This body carries a micro servo's motor, position sensor and gear pins. Datum: centre of its upper joint, x toward the motor, z up, in mm. The lower joint is at z −16. It must pass a 24.4 × 9.4 opening.

- Motor: x 7.0, front z −1.5; can 8 × 6 over flats, 14.5 long; front boss 3.0 × 0.6.
- Sensor: x −6.1, top z −2.5, 7 × 7 × 3.2; its 1.4 shaft turns, with up to 70 N sideways.
- Fixed pins: 1.2 at x −0.9 from z −2.4, up to 50 N sideways; 0.8 at x 3.7 from z −1.45.
- Gear undersides: z 0.5, −0.65 and −0.73 at x −6.1, −0.9 and 3.7. The middle wheel is 7.8 across.
- Board: x −11 to 2.75, 7.5 wide, top z −15.1.
- Lead collar: −x end, z −12.8; neck 4.5 wide, squeezed to 2.6 high.
- Upper housing: walls 0.65.
- Clamp screws: 1.0, on 22 × 7.

Damp air; 100,000 a year.

Everything hangs from one level, so I put a 0.7 mm deck across a tube open at its lower end. One moulding in PA6 then places the lower end of every shaft, and PA6 fills the 0.7 mm walls. Draft of 0.5 degrees keeps the outside within 24.14 × 9.14 mm.

The deck lies 0.8 mm under the joint, to give the gears height. Bosses lengthen its bearings: 2.6 mm for the sensor shaft, so 70 / (1.4 × 2.6) = 19 MPa, and 1.7 mm for the main pin. Pin holes are 0.02 mm tight.

Below the deck, ribs grip the motor's flats by 0.03 mm and the sensor by 0.1 mm; a step sets the sensor's height. Further ribs stop the board. Solid seats would be thick and sink as they cool.

Lips 0.6 mm high locate the upper housing. The collar's notch is open downward, so the collar slides in. The long screw holes are formed by two core pins that meet halfway, each drafted toward the middle.

CAD program (FreeCAD, mm):

```python
"""Middle case. Here z counts from the servo's lowest point, the heads of the clamp screws, so the datum, the centre of the upper joint, lies at z = 17.8."""

import math
import FreeCAD as App
import Part
from FreeCAD import Vector

CASE_L = 24
CASE_W = 9
DRAFT = 0.5
SLOPE = math.tan(math.radians(DRAFT))
CORNER_R = 0.7
LOW_SEAM = 1.8
SEAM = 17.8
WALL = 0.7
TOP_WALL = 0.65
DECK = 0.7
INNER_R, SEAM_BEVEL = 0.25, 0.06
DECK_Z = 17.0  # the deck lies under the seam, which gives the gears their height
DECK_UNDER = DECK_Z - DECK
PATCH_X, PATCH_L, PATCH_H, PATCH_DEEP = -6.2, 7.2, 2.9, 0.1
LIP_T, DECK_LIP_T, LIP_H, SLIP = 0.6, 0.45, 0.6, 0.05  # LIP_T is the thickness of the ribs round the seats; the others size the lips that locate the top case
SEAT_H, SEAT_RIB_PITCH, SEAT_LEAD, WEB = 3.0, 3, 0.3, 0.7  # seats and ribs under the deck
SCREW_X, SCREW_Y = 11, 3.5
SCREW_PLACES = [(i * SCREW_X, j * SCREW_Y) for i in (-1, 1) for j in (-1, 1)]
SCREW_HOLE = 1.1
SCREW_BOSS_D = 2.3
CENTRES = [3.3, 4.6, 5.2, 5.2, 5.2]
OUTPUT_X = -6.1
MAIN_PIN_X = OUTPUT_X + CENTRES[4]
FIRST_PIN_X = MAIN_PIN_X + CENTRES[1]
MOTOR_X = FIRST_PIN_X + CENTRES[0]
END_PLAY = 0.07
BORE_PLAY = 0.03
PASSING = 0.15
FACES, GAPS = [0.8, 0.8, 1.05, 1.85, 3.5], [0.35, 0.4, 0.35]  # of the five wheels, and between the last four
WHEEL_Z = [DECK_Z + PASSING + sum(FACES[1:k]) + sum(GAPS[: k - 1]) for k in (2, 1, 2, 3, 4)]  # their undersides; the first lies level with the third
GEAR_ROOM_D = 8.0
POT_BOSS_D = 3.2
THRUST_D = 2.6
THRUST_H = 0.1
MAIN_PIN_D = 1.2
MAIN_PIN_Z = 15.4
FIRST_PIN_D = 0.8
SEAT_GRIP = 0.03
HUB_GRIP = 0.02
OUTPUT_Z, OUTPUT_FACE = WHEEL_Z[4], FACES[4]
GEAR_TOPS = [WHEEL_Z[0] + FACES[0] + THRUST_H, WHEEL_Z[3] - END_PLAY, OUTPUT_Z - END_PLAY, OUTPUT_Z + OUTPUT_FACE + 2 * THRUST_H]
GEAR_STEPS = [(DECK_Z + END_PLAY, WHEEL_Z[0]), *[(WHEEL_Z[k], WHEEL_Z[k] + FACES[k]) for k in (1, 2, 3)]]
GEAR_Z = [(*steps, top - THRUST_H, top) for steps, top in zip(GEAR_STEPS, GEAR_TOPS)]
MOTOR_D = 8
MOTOR_FLATS = 6
MOTOR_BOSS_D = 3.0
POT_W = 7
POT_SHAFT_D = 1.4
POT_Z = DECK_UNDER - 1
POT_STEP = 0.6
POT_GRIP = 0.1  # interference of the four side ribs that keep its housing from turning
BOARD_ENDS = (-11, 2.75)
BOARD_T = 0.8
BOARD_Z = 1.9
BOARD_STOP_X, BOARD_STOP_Y = OUTPUT_X + (POT_W + WEB) / 2, 3.2
END_RIB_X = BOARD_ENDS[1] + 0.1
LEAD_Z = 5.0
NECK_W = 4.5
NECK_H = 2.6


def half_l(z):
    return CASE_L / 2 + ((LOW_SEAM + SEAM) / 2 - z) * SLOPE


def half_w(z):
    return half_l(z) - (CASE_L - CASE_W) / 2


def rectangle(x, y, length, width, z, r=0):
    """The outline of a rectangle centred on (x, y), with corners of radius r."""
    a, b = length / 2 - r, width / 2 - r
    corners = [Vector(x + i * a, y + j * b, z) for i, j in ((1, 1), (-1, 1), (-1, -1), (1, -1))]
    if not r:
        return Part.makePolygon(corners + corners[:1])
    arcs = [Part.makeCircle(r, c, Vector(0, 0, 1), 90 * k, 90 * k + 90) for k, c in enumerate(corners)]
    edges = []
    for k, arc in enumerate(arcs):
        following = arcs[(k + 1) % 4]
        edges += [arc, Part.makeLine(arc.Vertexes[-1].Point, following.Vertexes[0].Point)]
    return Part.Wire(edges)


def drafted(x, y, length, width, z0, z1, angle=DRAFT, r=0):
    """The rectangle, which lies at z0, drawn to z1 and narrowing on the way."""
    d = abs(z1 - z0) * math.tan(math.radians(angle))
    near = rectangle(x, y, length, width, z0, r)
    far = rectangle(x, y, length - 2 * d, width - 2 * d, z1, r - d if r else 0)
    return Part.makeLoft([near, far], True, True)


def block(x, y, length, width, z0, z1):
    """A box centred on (x, y) that stands from z0 to z1."""
    return Part.makeBox(length, width, z1 - z0, Vector(x - length / 2, y - width / 2, z0))


def case_body(z0, z1, inset=0, r=CORNER_R):
    """The case's outline at z0, less inset all round, drafted toward z1."""
    return drafted(0, 0, 2 * (half_l(z0) - inset), 2 * (half_w(z0) - inset), z0, z1, DRAFT, r)


def screw_corners(d, z0, z1):
    """A round of diameter d at each screw, run out into its corner of the case and growing from z0 toward z1."""
    return [drafted(x + math.copysign(2 - d / 2, x), y + math.copysign(2 - d / 2, y), 4, 4, z0, z1, -DRAFT, d / 2) for x, y in SCREW_PLACES]


def at_height(shape, z):
    return [e for e in shape.Edges if all(abs(v.Z - z) < 0.001 for v in e.Vertexes)]


def case_room(z0, z1, wall):
    """The hollow of a case part that is open at z0, with a screw boss in each corner."""
    body = case_body(z0, z1, wall, 0)  # the bosses take up its corners
    return body.makeFillet(INNER_R, at_height(body, z1)).cut(screw_corners(SCREW_BOSS_D, z0, z1 + DECK))


def round_on(x, y, d, z0, z1, taper=DRAFT):
    """A boss or hole of diameter d at z0 that narrows toward z1."""
    far = d / 2 - abs(z1 - z0) * math.tan(math.radians(taper))
    base, way = Vector(x, y, z0), Vector(0, 0, z1 - z0)
    if taper:
        return Part.makeCone(d / 2, far, abs(z1 - z0), base, way)
    return Part.makeCylinder(d / 2, abs(z1 - z0), base, way)


def lead_in(x, y, d, z, way, size):
    """A 45 degree chamfer at the mouth of a hole that runs from z along way."""
    return Part.makeCone(d / 2 + size, d / 2 - size, 2 * size, Vector(x, y, z), Vector(0, 0, way))


def seat_mouth(x, length, width, z):
    """Flares the ribs round a seat of that size, which is open downward at z."""
    return drafted(x, 0, length + 2 * SEAT_LEAD, width + 2 * SEAT_LEAD, z, z + 2 * SEAT_LEAD, 30)


# Seats of potentiometer and motor; the first ends in a step
seat, inside, grip = DECK_UNDER - SEAT_H, half_w(SEAM) - WALL / 2, POT_W - SEAT_GRIP
walls = [block(x + side * SEAT_RIB_PITCH / 2, 0, LIP_T, 2 * inside, seat, DECK_UNDER) for x in (OUTPUT_X, MOTOR_X) for side in (-1, 1)]
walls.append(block(BOARD_STOP_X, 0, WEB + SEAT_GRIP, 2 * inside, seat, DECK_UNDER))
walls.append(Part.makeBox(POT_W / 2, LIP_T, SEAT_H, Vector(WALL / 2 - half_l(SEAM), -LIP_T / 2, seat)))
ribs = walls[0].multiFuse(walls[1:])
for room in (
    block(OUTPUT_X, 0, grip - 2 * POT_STEP, grip - 2 * POT_STEP, seat, DECK_UNDER),
    block(MOTOR_X, 0, MOTOR_D, MOTOR_FLATS - SEAT_GRIP, seat, DECK_UNDER),
    block(OUTPUT_X, 0, grip, POT_W - POT_GRIP, seat, POT_Z),
    seat_mouth(OUTPUT_X, grip, POT_W - POT_GRIP, seat),
    seat_mouth(MOTOR_X, MOTOR_D, MOTOR_FLATS, seat),
):
    ribs = ribs.cut(room)

part = case_body(LOW_SEAM, SEAM)
part = part.makeChamfer(SEAM_BEVEL, at_height(part, SEAM))
part = part.cut(case_room(LOW_SEAM, DECK_UNDER, WALL))

# The well over the deck ends short of the end lips, and is scooped where the second wheel passes
well = drafted(0, 0, 2 * (half_l(SEAM) - WALL - DECK_LIP_T - SLIP), 2 * (half_w(SEAM) - WALL), SEAM, DECK_Z)
well = well.cut(screw_corners(SCREW_BOSS_D, SEAM, DECK_Z))
well = well.fuse(round_on(MAIN_PIN_X, 0, GEAR_ROOM_D + 0.05, SEAM, DECK_Z)).removeSplitter()
part = part.cut(well)

for side in (-1, 1):
    part = part.cut(block(PATCH_X, side * (half_w(LOW_SEAM + PATCH_H) - PATCH_DEEP + 1), PATCH_L, 2, LOW_SEAM, LOW_SEAM + PATCH_H))

# notch for the collar
notch_x, notch_top, notch_w = -CASE_L / 2 - 0.8, LEAD_Z + NECK_H / 2, (NECK_W + 0.1) / 2
notch_top_w = notch_w - (notch_top - LOW_SEAM) * SLOPE
notch = Part.makePolygon([
    Vector(notch_x, -notch_w, LOW_SEAM),
    Vector(notch_x, notch_w, LOW_SEAM),
    Vector(notch_x, notch_top_w, notch_top),
    Vector(notch_x, -notch_top_w, notch_top),
    Vector(notch_x, -notch_w, LOW_SEAM),
])
part = part.cut(Part.Face(notch).extrude(Vector(1.6, 0, 0)))

# Under the deck: the seats, four ribs that the board bears on, two that stop its end, and the bosses of both shafts
part = part.fuse(ribs).removeSplitter()
for places, end in (((BOARD_STOP_X + 0.1, END_RIB_X - WEB / 2), BOARD_Z + BOARD_T), ((END_RIB_X + WEB / 2 - 0.1,), LOW_SEAM)):
    bearers = [drafted(x, side * (inside + BOARD_STOP_Y) / 2, WEB + 0.15, inside - BOARD_STOP_Y, DECK_UNDER, end) for x in places for side in (-1, 1)]
    part = part.fuse(bearers).removeSplitter()
part = part.fuse(round_on(OUTPUT_X, 0, POT_BOSS_D, DECK_UNDER, POT_Z))
part = part.fuse(round_on(MAIN_PIN_X, 0, MAIN_PIN_D + 2 * WEB, DECK_UNDER, MAIN_PIN_Z - WEB)).removeSplitter()

# On the deck: lips for the top case, and a thrust boss under each stack of gears
lip_x, lip_y, lip_end = half_l(SEAM) - TOP_WALL - SLIP, half_w(SEAM) - TOP_WALL - SLIP, SCREW_X - SCREW_BOSS_D / 2 - 0.2
for side in (-1, 1):
    for x, y, length, width in (
        ((FIRST_PIN_X + lip_end) / 2, side * (lip_y - DECK_LIP_T / 2), lip_end - FIRST_PIN_X, DECK_LIP_T + 0.04),
        (side * (lip_x - DECK_LIP_T / 2), 0, DECK_LIP_T + 0.04, 2 * SCREW_Y - SCREW_BOSS_D - 2 * SLIP),
    ):
        lip = drafted(x, y, length, width, DECK_Z, SEAM + LIP_H, 1)
        part = part.fuse(lip.makeChamfer(0.12, at_height(lip, SEAM + LIP_H)))
part = part.removeSplitter()
part = part.fuse(drafted(OUTPUT_X, 0, WEB, 2 * inside, DECK_Z, DECK_Z + LIP_H)).removeSplitter()
# scooped where the second wheel passes
boss = round_on(OUTPUT_X, 0, POT_BOSS_D, DECK_Z, WHEEL_Z[2] - END_PLAY)
boss = boss.cut(round_on(MAIN_PIN_X, 0, GEAR_ROOM_D, DECK_Z, WHEEL_Z[2], -DRAFT))
part = part.fuse(boss).removeSplitter()
part = part.fuse(round_on(MAIN_PIN_X, 0, THRUST_D, DECK_Z, WHEEL_Z[1] - END_PLAY)).removeSplitter()

# Bearing of the potentiometer's shaft, press seats of the pins and of the motor's boss, screw holes
holes = [
    round_on(OUTPUT_X, 0, POT_SHAFT_D + BORE_PLAY, POT_Z, WHEEL_Z[2], 0),
    lead_in(OUTPUT_X, 0, POT_SHAFT_D, POT_Z, 1, 0.3),
]
for x, d, z, gear in ((MAIN_PIN_X, MAIN_PIN_D, MAIN_PIN_Z, 1), (FIRST_PIN_X, FIRST_PIN_D, DECK_UNDER, 0)):
    holes.append(round_on(x, 0, d - HUB_GRIP, z, GEAR_Z[gear][0], 0))
    holes.append(lead_in(x, 0, d - HUB_GRIP, GEAR_Z[gear][0] - END_PLAY, -1, 0.06))
holes.append(round_on(MOTOR_X, 0, MOTOR_BOSS_D - SEAT_GRIP, DECK_UNDER, DECK_Z, 0))
holes.append(lead_in(MOTOR_X, 0, MOTOR_BOSS_D, DECK_UNDER, 1, 0.1))
for x, y in SCREW_PLACES:
    for end in (LOW_SEAM, SEAM):  # two core pins that meet halfway
        holes.append(round_on(x, y, SCREW_HOLE + (SEAM - LOW_SEAM) * SLOPE, end, (LOW_SEAM + SEAM) / 2))
for hole in holes:
    part = part.cut(hole)

result = part.removeSplitter()
Part.show(result)
```
